- Closes the top of a small pellet hopper on a robot's extruder and holds the ends of two conveying hoses.
- Datum: centre of the hopper's top; x along its length.
- Hopper: folded aluminium sheet, 160 by 48 outside, with M3 nuts in its lips at (±70, ±14).
- Hoses, 32 mm bore: pellets come in at (50, 0), air leaves at (-15, 0). Each is clamped on an aluminium tube stub, 32 outside and 29 inside, which is welded to this part.
- A strainer, 28 mm wide, hangs by its rim in the air stub and reaches down into the hopper.
- Comes off for cleaning. The extruder is at its mass limit.
- Load: a hand's pull on a hose. 60 a year.

The lid is a flat sheet, because the hopper already has lips to screw it to. It is 5052 aluminium, 2.5 mm thick and about 42 g, an alloy that welds well to the stubs.

Its outline matches the hopper at 160 by 48, with 2 mm corners that don't catch a hand. Both hose holes are 29 mm, the same as the bore of the stubs. The stubs therefore stand on the sheet and are welded round the outside, and pellets meet no ledge at the sheet. The only one on their way in is the stub's upper end inside the hose, 1.5 mm wide. The strainer passes through its hole in the same way.

Four 3.4 mm holes take the M3 screws. Laser cutting makes the whole part in one step, with no fold and no machining.

A hand's pull on a hose sets the thickness. Only the screws at its ends hold the lid down, 140 mm apart. With 100 N straight up at the air stub, the bending moment beside the stub is about 2,700 N mm, which would give 235 MPa in a section of 48 by 1.2 mm. 5052-H32 yields at about 190 MPa, and at less beside a weld, so a lid of 1.2 mm would stay bent. At 2.5 mm the stress is 54 MPa, which is below the 65 MPa that 5052 still bears where a weld has softened it fully.

The thicker sheet costs 22 g, which must be saved elsewhere on the extruder. The designer of its fan plate is asked to widen the air hole in that 5 mm stainless plate from 60 to 66 mm, which takes off 23 g.

The part in OpenSCAD (millimetres):

```openscad
// Lid of the hopper, which is called the receiver here.
//
// The centre of the hopper's top is at (-10, -104, 0), and the lid lies on it from z = 0 up.

$fn = 96;

back_x = -90;
front_x = 70;
pipe_wall = 1.5;
receiver_y = [-128, -80];
hose_bore = 32;
hoses = [[40, -104], [-25, -104]];  // pellets, air; the hose's place on the lid
clear_3 = 3.4;
eps = 0.01;

function corners(width, height, centre = [0, 0]) =
    [for (c = [[1, 1], [-1, 1], [-1, -1], [1, -1]])
        [centre[0] + c[0] * width / 2, centre[1] + c[1] * height / 2]];

// A rectangle between limits, with round corners.
module patch(x0, x1, y0, y1, r) {
    translate([x0 + r, y0 + r])
        offset(r = r)
            square([x1 - x0 - 2 * r, y1 - y0 - 2 * r]);
}

module bore(d, z0, z1, at) {
    for (p = at)
        translate([p[0], p[1], z0 - eps])
            cylinder(d = d, h = z1 - z0 + 2 * eps);
}

receiver_lid_sheet = 2.5;  // at 1.2 a hand's pull on a hose would bend the lid for good
receiver_lid_screws = corners(front_x - back_x - 20, 28,
    [(front_x + back_x) / 2, (receiver_y[0] + receiver_y[1]) / 2]);

difference() {
    linear_extrude(receiver_lid_sheet)
        patch(back_x, front_x, receiver_y[0], receiver_y[1], 2);
    bore(hose_bore - 2 * pipe_wall, 0, receiver_lid_sheet, hoses);
    bore(clear_3, 0, receiver_lid_sheet, receiver_lid_screws);
}
```
